The shin of a prosthetic knee is open at the back, where a hydraulic damper swings. A removable calf-shaped cover has to close it. Datum: shin axis, x to the rear, y to the right, z from the knee's underside, in mm.

- The shell's edge in side view runs through (x, z) = (17.3, 185), (-0.2, 123) rounded at 100, (16.2, 81) rounded at 90, and (35.6, 51.5).
- Above z 162 the back stays open: as the knee bends, its upper half swings down behind that edge, to about z 183.
- M3 threads open to the rear in that edge at y ±27.4, z 157.3, where it lies at x 9.5.
- 3 mm holes, 5 deep, at y ±28.5, z 92, start at x 11.1.
- The damper sweeps to x 22 at y -18.4, x 20.3 at y -21.7 and x 19.1 at y 21, all at z 133.
- A mode tab must pass out to the rear. Near x 29 it sweeps y -23.6 to -18.8 and z 85 to 99.5.
- Stay within 42 mm of the axis.
- Knocks, sweat, -10 to 50 °C. The clinic removes it often. 800 a year.

A curved thin shell that takes knocks in the cold and comes off often suits injection-moulded polycarbonate. The wall is 1.8 mm. The outside is a calf shape with its crown 36.4 mm behind the axis, full enough to pass the damper's corners at z 133, where the room is tightest. The front is trimmed to the shell's edge, so the two skins meet in one line.

Two screws and two pegs hold it. The upper ears are 8 mm across with 6.4 mm counterbores for M3 cap screws, and leave about 2.5 mm of plastic under each head. Lower down, screws would only add work, so 2.85 mm pegs slip into the 3 mm holes, and three small crush ribs on each take up the play. Everything there pulls straight to the rear.

The tab's window is about 5.7 by 24.7 mm at mid-wall and widens outward at 3.5°, which gives draft and room for the outward pull.

The model, in CadQuery:

```python
"""Rear cover."""

import math
import cadquery as cq

BACK_EDGE = [(12, 211.7, 58), (12.6, 195.6, 23), (17.3, 184.7, 6), (-0.2, 123.1, 100), (16.2, 81.1, 90), (35.6, 51.5)]
PEG_D = 3
COVER_ROWS = [(54, 29.6, 28.5), (67, 33.3, 30.5), (79, 35.2, 32.3), (91, 36.3, 32.1), (103, 36.4, 32), (115, 35.4, 31.9), (127, 33.3, 32.1), (138, 30.5, 32.7), (150, 25.6, 35.8), (161, 19.4, 41.5), (174, 10, 50)]  # z, crown, radius
COVER_WALL, COVER_TOP = 1.8, [(0, 161.8), (40, 159.4)]
COVER_EAR_AT = (27.4, 157.3)
COVER_EAR_D = 8
COVER_EAR_X = 13
COVER_SEAT_X = 12
COVER_HOLE_D, COVER_BORE_D, COVER_EAR_EDGE = 3.4, 6.4, 0.4  # for an M3 cap screw: the hole to ISO 273, and a bore that clears the 5.5 mm head
COVER_PEG_AT, COVER_PEG_X, COVER_PEG_D, CRUSH_RIB = (28.5, 92), 7, 2.85, 0.5
WINDOW_Y, WINDOW_Z = (-23.3, -18.4), (83.8, 107.7)


def turned(profile, x, at):
    """A half section (radius, height) revolved about the line along +x from x, at (y, z)."""
    return (
        cq.Workplane("XY", origin=(x, at[0], at[1]))
        .polyline([(height, radius) for radius, height in profile])
        .close()
        .revolve(360, (0, 0, 0), (1, 0, 0))
    )


def calf(wall=0):
    """The cover's outer skin, or the face that lies a wall further in."""
    rings = []
    for k, (z, crown, r) in enumerate(COVER_ROWS):
        a, b = COVER_ROWS[max(k - 1, 0)], COVER_ROWS[min(k + 1, len(COVER_ROWS) - 1)]
        plane = cq.Plane((crown - r, 0, z), (-1, 0, 0), (0, 0, 1))
        ring = cq.Workplane(plane).circle(r - wall * math.hypot(1, (b[1] - a[1]) / (b[0] - a[0])))
        rings.append(ring.val())
    return cq.Workplane(obj=cq.Solid.makeLoft(rings))


def before_cover():
    """All that lies in front of the shell's back edge."""
    edge = BACK_EDGE[2:-1] + [(2 * BACK_EDGE[-1][0] - BACK_EDGE[-2][0], 2 * BACK_EDGE[-1][1] - BACK_EDGE[-2][1])]
    points = [corner[:2] for corner in edge] + [(-100, edge[-1][1]), (-100, edge[0][1])]
    front = cq.Workplane("XZ").polyline(points).close().extrude(70, both=True)
    for x, z, r in edge[:-1]:
        front = front.edges(cq.selectors.NearestToPointSelector((x, 0, z))).fillet(r)
    return front


def cover_ears():
    cone = [(0, 0), (COVER_EAR_D / 2 + 0.15, 0), (COVER_EAR_D / 2, COVER_EAR_X - 6), (0, COVER_EAR_X - 6)]
    ear = turned(cone, 6, COVER_EAR_AT).faces(">X").edges().fillet(COVER_EAR_EDGE)
    return ear.mirror("XZ", union=True)


def cover_outside():
    (x0, z0), (x1, z1) = COVER_TOP
    above = cq.Workplane(cq.Plane((x0, 0, z0), (x1 - x0, 0, z1 - z0), (z0 - z1, 0, x1 - x0))).rect(300, 300).extrude(50)
    seat, hole, r = COVER_SEAT_X - 5, COVER_HOLE_D / 2, COVER_BORE_D / 2
    bore = turned([(0, 0), (hole, 0), (hole, seat), (r, seat), (r + 0.25, seat + 12), (0, seat + 12)], 5, COVER_EAR_AT)
    # window for the mode tab
    opening = cq.Sketch().rect(WINDOW_Y[1] - WINDOW_Y[0], WINDOW_Z[1] - WINDOW_Z[0]).vertices().fillet(1)
    window = (
        cq.Workplane("YZ", origin=(20, sum(WINDOW_Y) / 2, sum(WINDOW_Z) / 2))
        .placeSketch(opening)
        .extrude(15, taper=-3.5)
    )
    return calf().cut(above).union(cover_ears()).cut(bore.mirror("XZ", union=True)).cut(window)


def cover_inside():
    post = turned([(0, 0), (1.6, 0), (1.75, 14), (0, 14)], COVER_PEG_X + 2, COVER_PEG_AT)
    return calf(COVER_WALL).cut(cover_ears()).cut(post.mirror("XZ", union=True))


def cover_pegs():
    """They slip into their holes, where three crush ribs hold each with about 10 N."""
    r = COVER_PEG_D / 2
    y, z = COVER_PEG_AT
    peg = turned([(0, 0), (r - 0.3, 0), (r, 0.8), (r, 6.5), (0, 6.5)], COVER_PEG_X, COVER_PEG_AT)
    out = (PEG_D + 0.06 - CRUSH_RIB) / 2
    for angle in (0, 120, 240):
        a = math.radians(angle)
        at = (y + out * math.sin(a), z + out * math.cos(a))
        peg = peg.union(turned([(0, 1), (CRUSH_RIB / 2, 2), (CRUSH_RIB / 2, 6.5), (0, 6.5)], COVER_PEG_X, at))
    return peg.mirror("XZ", union=True)


result = cover_outside().cut(before_cover()).cut(cover_inside()).union(cover_pegs())
```
